The deck of a 2 t cart needs support above each axle, between two webs 632 mm apart. The same member carries the cables that cross over the axle.

Worst load: one foot of 100 x 100 mm with 4.9 kN at mid-span; a second such foot may stand beside it. The deck is 6 mm plate and lies on top. Motor and gearbox reach up to 69 mm below the deck's underside.

At the control end, cable saddles hang underneath on single M4 screws, at these distances from the middle: 288, 212, 125, 52, 0, -55, -130, -205 and -231 mm. At the drive end only 52 and 212 are used. There is no access from above once the deck is on. 120 a year; indoors.

Rectangular tube, 60 high x 40 wide x 4 mm, suits this better than a plate on edge: it resists twisting when a foot stands to one side, and its flat underside takes the saddles. It is sawn to 632 mm from S235 stock and welded between the webs.

One foot gives 2.45 kN x 291 mm = 714 N m. The section has 10 cm³ at a screw hole, which brings that to 71 MPa, and two feet together can't exceed about 143. The 60 mm height leaves 9 mm above the highest part of the drive.

The saddles' threads are tapped through the lower wall. Four millimetres hold more than five turns of M4, enough for a cable saddle, and nothing has to be held from inside.

Both tubes get all nine holes. The drive end uses two of them, but one part can then go in at either end.

The model, in build123d:

```python
"""Cross tube."""

from build123d import *

PLATE = 6
BEAM_X = 322
BAY_X = BEAM_X - PLATE
TUBE_W = 40
TUBE_H = 60
TUBE_WALL = 4
TUBE_R = 6
LAMP_X, KEY_X, STOP_X, SELECTOR_X, KNOB_X, METER_X = -205, -130, -55, 52, 125, 212
SOCKET_X = -231
JACK_X = 288
FRONT_CLIP_X = (JACK_X, METER_X, KNOB_X, SELECTOR_X, 0, STOP_X, KEY_X, LAMP_X, SOCKET_X)
BASE = (Align.CENTER, Align.CENTER, Align.MIN)
TUBE_TAPS = [(x, 0) for x in FRONT_CLIP_X]


def box_tube(width, height, wall, radius, length):
    with BuildPart() as tube:
        with BuildSketch(Plane.YZ):
            RectangleRounded(width, height, radius)
            RectangleRounded(width - 2 * wall, height - 2 * wall, radius - wall, mode=Mode.SUBTRACT)
        extrude(amount=length / 2, both=True)
    return tube.part


with BuildPart() as tube:
    add(box_tube(TUBE_W, TUBE_H, TUBE_WALL, TUBE_R, 2 * BAY_X))
    with Locations(Plane.XY.offset(-TUBE_H / 2)), Locations(*TUBE_TAPS):
        Cylinder(4 / 2, TUBE_WALL, align=BASE, mode=Mode.SUBTRACT)  # M4

result = tube.part
```
